- Keeps a brake hub and a ball bearing apart on a servo motor's shaft and passes thrust between them.
- Shaft: 12.01 mm across.
- One side: a 12 x 18 mm shim against the hub. Other side, 6.2 mm away: the inner ring of a 12 x 28 x 8 bearing, whose face reaches out to about 17 mm. Beyond that is the bearing's fixed shield.
- Fixed brake body around it: 20 mm bore.
- Thrust: 80 N from the load plus 97 N of preload. Turns with the shaft at up to 8,000 rpm.
- 10,000 a year.

This is a plain ring whose two end faces matter, so it is turned from free-cutting bar in one clamping and parted off.

The outside is 16 mm. It bears on the inner ring only, stays clear of the shield, and leaves 2 mm to the brake body all round. The bore is 12.1 mm, a free slide over the ground shaft.

At 6.2 mm long it fills the gap. The thrust is light: 177 N on about 60 mm² of end face is 3 MPa. Chamfers of 0.3 mm keep burrs off the bearing's face.

CAD program (build123d, mm):

```python
"""Spacer."""

from build123d import *

HOUSING_Z, HOUSING_L = 20.5, 112
REAR_Z = HOUSING_Z + HOUSING_L
REAR_SPIGOT_L = 6
REAR_BEARING_Z = 129.5
EDGE = 0.3
BRAKE_L = 22
BRAKE_GAP = 0.2
BRAKE_Z = REAR_Z - REAR_SPIGOT_L - BRAKE_L
ARMATURE_T = 2.3
FLEXURE_T = 0.3
HUB_FLANGE_T = 2.7
HUB_L = 24
HUB_Z = BRAKE_Z - BRAKE_GAP - ARMATURE_T - FLEXURE_T - HUB_FLANGE_T
SHIM_T = 0.3  # the shim against the hub, as drawn; it is picked from 0.1 to 0.5 to set the brake's gap, and the spacer stays 6.2 long
SPACER_D, SPACER_BORE, SPACER_L = 16, 12.1, REAR_BEARING_Z - HUB_Z - HUB_L - SHIM_T


def bush(bore, d, length, edge):
    """The half section of a ring with all four edges chamfered."""
    with BuildSketch(Plane.XZ) as sketch:
        with Locations(((d + bore) / 4, length / 2)):
            Rectangle((d - bore) / 2, length)
        chamfer(sketch.vertices(), edge)
    return sketch.sketch


with BuildPart() as spacer:
    revolve(bush(SPACER_BORE, SPACER_D, SPACER_L, EDGE), Axis.Z)

result = spacer.part
```
